Two boards side by side form each bench of an outdoor picnic table, and each board carries 1,125 N spread along it; 12,000 are needed a year. From the board's middle, it rests on beams whose inner faces are 565 mm away at each end, and three battens below it, centred at 0 and 549 mm each way, hold it with 4 mm screws that stand 23 mm proud, 29.5 mm from its centreline toward the other board and 7.5 mm from it on the far side. The other board's centreline is 107 mm away and the gap may not exceed 15 mm; two adults need at least 600 mm of length each, people brush past the ends, and no screw may show on the seat.

Bending between the beams sets the thickness. The moment is 1,125 N x 1,130 mm / 8 = 159 N·m. A pine board 95 mm wide and 28 mm thick, less two pilot holes at mid-length, is stressed to 13.6 N/mm². Ordinary pine is rated at about 18 to 24 N/mm² before safety factors, so boards with large knots near the middle have to be sorted out. At 20 mm thick the stress would be 27 N/mm².

The width leaves a 12 mm gap for rain and swelling. A length of 1,400 mm gives each adult 700 mm.

The two corners on the outer edge are rounded to 20 mm, for people passing by. The hole pattern is the same at both ends, so the board can be turned end for end and used on either side of a bench.

Pilot holes 24 mm deep, drilled from below, leave 4 mm of wood under the seat's surface.

The part in OpenSCAD (millimetres):

```openscad
// Seat slat.

$fn = 96;

LENGTH = 1400;
BOARD_T = 28;  // seat slats and all frame timber
SEAT_SLAT_W = 95;
EASE = 3;  // radius on all long edges
CORNER_R = 20;
FRAME_Y = 565;  // where beam and legs meet
FLANGE_T = 1;
PILOT_D = 2.7;
COVER = 5;  // wood beyond a screw's point
SEAT_BITE = BOARD_T - COVER;
SEAT_DEPTH = SEAT_BITE + 1;
FROM_GAP = 18;  // from a slat's edge beside a gap
FROM_RIM = 40;  // from a rounded edge
PIVOT_PLAY = 1;  // between a beam and the flange of the plastic bush in the batten beside it, for wet wood to swell
PIVOT_GAP = FLANGE_T + PIVOT_PLAY;
ARM_Y = FRAME_Y - PIVOT_GAP - BOARD_T / 2;
SEAT_LINES = [FROM_GAP - SEAT_SLAT_W / 2, SEAT_SLAT_W / 2 - FROM_RIM];
SEAT_ROWS = [-ARM_Y, 0, ARM_Y];
SEAT_PILOTS = [for (row = SEAT_ROWS, line = SEAT_LINES) [row, line]];
eps = 0.01;

// Planed stock along X, centred on the origin.
module board(length, wide, high) {
    rotate([90, 0, 90])
        linear_extrude(height = length, center = true)
            offset(r = EASE)
                square([wide - 2 * EASE, high - 2 * EASE], center = true);
}

// Outline with both corners rounded on the +Y edge.
module plan(length, wide) {
    hull() {
        translate([-length / 2, -wide / 2])
            square([length, wide - CORNER_R]);
        for (side = [-1, 1])
            translate([side * (length / 2 - CORNER_R), wide / 2 - CORNER_R])
                circle(r = CORNER_R);
    }
}

module holes() {
    for (p = SEAT_PILOTS)
        translate([p.x, p.y, -BOARD_T / 2 - eps])
            cylinder(d = PILOT_D, h = SEAT_DEPTH + eps);
}

difference() {
    intersection() {
        board(LENGTH, SEAT_SLAT_W, BOARD_T);
        linear_extrude(height = 2 * BOARD_T, center = true)
            plan(LENGTH, SEAT_SLAT_W);
    }
    holes();
}
```
